A motor drive board of 66 × 56 mm stands on 3 mm spacers over an aluminium plate that has to cool it, and this part carries the heat across the gap without joining live copper to the plate. From the board's origin, the spacers are 5 mm across at x −23.5 and 26, y ±24.5, the transistors lie on the half with positive x, and the motor plug's pins centre on x 30, y 0. The drive passes 14 A for long spells, boards get swapped during experiments, and 40 are needed a year.

Air in a 3 mm gap would insulate the board, and a metal block would short it. A soft silicone sheet filled with ceramic powder conducts heat, insulates electrically and gives way to solder joints. The filler matters: across 3 mm and 700 mm², a grade of 3 W/m K costs 1.4 K for each watt, and plain silicone of about 0.2 W/m K costs 21 K.

The sheet is 3.5 mm thick. When the screws pull the board down onto its spacers, the pad is squeezed by 0.5 mm, about 14%. The spacers and not the pad set the board's height. Such sheet is commonly held only to ±10%, so this one measures 3.15 to 3.85 mm and is always squeezed, by 0.15 to 0.85 mm. With a 3.18 mm sheet, a thin one of 2.86 mm would miss the board by 0.14 mm and leave air in the heat's way.

It covers 25 × 28 mm, or 700 mm², from the board's origin toward the motor plug, under the transistors. It ends 5 mm short of the plug's centre, and its sides at y ±14 stay 8 mm clear of the spacers. The corners are rounded 2 mm, so they don't lift when the pad is handled. A plain outline like this is cut straight from sheet.

The model, in CadQuery:

```python
"""Thermal pad."""

import cadquery as cq

THERMAL_PAD, THERMAL_T = (0, 25, -14, 14), 3.5  # the pad is drawn unsqueezed; even a sheet 10% thin is thicker than the 3 mm spacers, so the board always squeezes it

x0, x1, y0, y1 = THERMAL_PAD

result = (
    cq.Workplane("XY")
    .center((x0 + x1) / 2, (y0 + y1) / 2)
    .rect(x1 - x0, y1 - y0)
    .extrude(THERMAL_T)
    .edges("|Z")
    .fillet(2)
)
```
